A drone's camera head, 90 mm wide and 0.5 kg, tilts inside this part, which itself rolls on a motor behind.

Zero: where the roll axis (y, aft) crosses the tilt axis (x).
- The roll motor's face is at y 72, the tilt motor's at x 47. Both are 35 mm across, with a 6 mm bore and M2.5 threads at ±7 mm both ways.
- At x -47 to -56 a 7.8 mm pin passes through, under a 25.8 mm cap seated at x -55.5 and held by 2.2 mm screws at z ±9. A matching cap sits at x 55.5.
- The tilting head's rear sweeps 60 mm radius.
- Stops on neighbouring parts meet this one at z ±10, on the rear bar and on the idle side.
- A 2.4 mm harness with plugs fitted joins both motor bores.

Allow 2 g, 0.2 N m at the stops, rain and sun. Forty yearly.

At 2 g the head weighs 10 N, so strength is easy; the harness and motor faces set the sections. I print the fork in tough resin, since it has a curved cable way inside, and paint it against sunlight.

The arms stand 94 mm apart, 2 mm clear of the head on each side. They are 9 mm thick, and the rear bar is 7 mm, starting at y 65 to clear the 60 mm sweep. All are 20 mm high, which puts their faces at z ±10 for the stops.

A 4 mm channel runs from one motor bore to the other with at least 1.5 mm of wall. Plugs would not thread through it, so a 2.6 mm slit on the inside lets the cable be laid in. The slit ends at y 68.5, and alone it would leave the last 3.5 mm to the roll motor's face a closed 4 mm hole, which a plug could reach only through the slit. So a 7 mm hole runs straight through the rear bar on the roll axis, 1 mm wider than the motor's bore to allow for print and paint. The plug passes through it, and the cable then slips sideways into the slit. The tilt hubs are 30 mm across, with 26 mm recesses for the caps; the one on the motor's side hides its screws. The idle side has an 8 mm bore for the pin.

The model, in build123d:

```python
"""Fork."""

from math import radians, tan
from build123d import *

GM_D = 35
GM_BOLT = 7
GM_BORE = 6
FORK_X, FORK_Y, FORK_H, HUB_D, HUB_RECESS = (47, 56), (65, 72), 20, 30, 26
TILT_PIN_BOLT, LEAD_SLIT = 9, 2.6
CLEAR = {2: 2.4, 2.5: 2.9, 3: 3.4, 4: 4.5, 5: 5.5}
LEAD_IN = 0.5
X, Y, Z = Vector(1, 0, 0), Vector(0, 1, 0), Vector(0, 0, 1)
CUT = Mode.SUBTRACT
SIDES = (-1, 1)


def tand(angle):
    return tan(radians(angle))


def corners(a, b):
    return [(sa * a, sb * b) for sa in SIDES for sb in SIDES]


def at(point, way=Z):
    return Plane(origin=point, z_dir=way).location


def rod(point, way, d, length, mode=Mode.ADD):
    with Locations(at(point, way)):
        Cylinder(d / 2, length, align=(Align.CENTER, Align.CENTER, Align.MIN), mode=mode)


def drill(point, way, d, depth):
    rod(point, way, d, depth, CUT)


def countersink(point, way, d, angle=90):
    with Locations(at(point, way)):
        Cone(d / 2, 0, d / 2 / tand(angle / 2), align=(Align.CENTER, Align.CENTER, Align.MIN), mode=CUT)


def lead_in(point, way, d):
    countersink(point, way, d + 2 * LEAD_IN)


def outline(points, plane=Plane.XY):
    """A closed sketch through points; a third number rounds that corner."""
    with BuildSketch(plane) as sketch:
        Polygon(*[p[:2] for p in points], align=None)
        for u, v, r in (p for p in points if len(p) > 2 and p[2]):
            fillet(sketch.vertices().sort_by_distance((u, v, 0))[0], r)
    return sketch.sketch


def both_ways(half):
    """An outline and its mirror image across the v axis."""
    return [*half, *[(-p[0], *p[1:]) for p in reversed(half)]]


def prism(points, start, end, plane=Plane.XY, mode=Mode.ADD):
    extrude(outline(points, plane.offset(start)), end - start, dir=plane.z_dir, mode=mode)


def turned(points, point=(0, 0, 0), way=Z, mode=Mode.ADD):
    """An (r, h) outline revolved about the line through point."""
    base = Plane(origin=point, z_dir=way)
    revolve(outline(points, Plane(base.origin, x_dir=base.x_dir, z_dir=-base.y_dir)), Axis(point, way), mode=mode)


def tunnel(points, d, bend):
    with BuildLine() as path:
        FilletPolyline(*points, radius=bend)
    with BuildSketch(Plane(points[0], z_dir=Vector(points[1]) - Vector(points[0]))) as mouth:
        Circle(d / 2)
    sweep(mouth.sketch, path.line, mode=CUT)


FORK_LEAD = [(FORK_X[0] - 3, 0, 0), (52, 0, 0), (52, 68.5, 0), (0, 68.5, 0), (0, FORK_Y[1] + 5, 0)]


def motor_screw_holes(point, way, depth):
    """Four counterbored holes from a gimbal motor's face outward."""
    face = Plane(point, z_dir=way)
    for spot in corners(GM_BOLT, GM_BOLT):
        drill(face.from_local_coords(spot), way, CLEAR[2.5], 2.5)
        drill(face.from_local_coords((*spot, 2.5)), way, 5.2, depth - 2.5)


(x0, x1), (y0, y1) = FORK_X, FORK_Y
with BuildPart() as part:
    prism(both_ways([(x1, y1, 11), (x1, 0), (x0, 0), (x0, y0, 5)]), -FORK_H / 2, FORK_H / 2)
    rod((0, y0, 0), Y, GM_D, y1 - y0)
    for side in SIDES:
        turned([(0, 0), (HUB_D / 2, 0), (HUB_D / 2, x1 - x0 + 1), (0, x1 - x0 + 1)], (side * x0, 0, 0), side * X)
        drill((side * (x1 + 1), 0, 0), -side * X, HUB_RECESS, 1.5)
    drill((-x0, 0, 0), -X, 8, x1 - x0)
    lead_in((0.5 - x1, 0, 0), X, 8)
    tunnel(FORK_LEAD, 4, 7.5)
    # the harness is laid in through this slit
    prism([*[p[:2] for p in FORK_LEAD[:2]], (*FORK_LEAD[2][:2], 7.5), FORK_LEAD[3][:2], (0, y0 - 5)], -LEAD_SLIT / 2, LEAD_SLIT / 2, mode=CUT)
    # its plug passes straight through the bar, to or from the roll motor's bore
    drill((0, y0, 0), Y, GM_BORE + 1, y1 - y0)
    for end in SIDES:
        drill((0.5 - x1, 0, end * TILT_PIN_BOLT), X, 1.8, 6)
    motor_screw_holes((x0, 0, 0), X, 12)
    motor_screw_holes((0, y1, 0), -Y, y1 - y0)

result = part.part
```
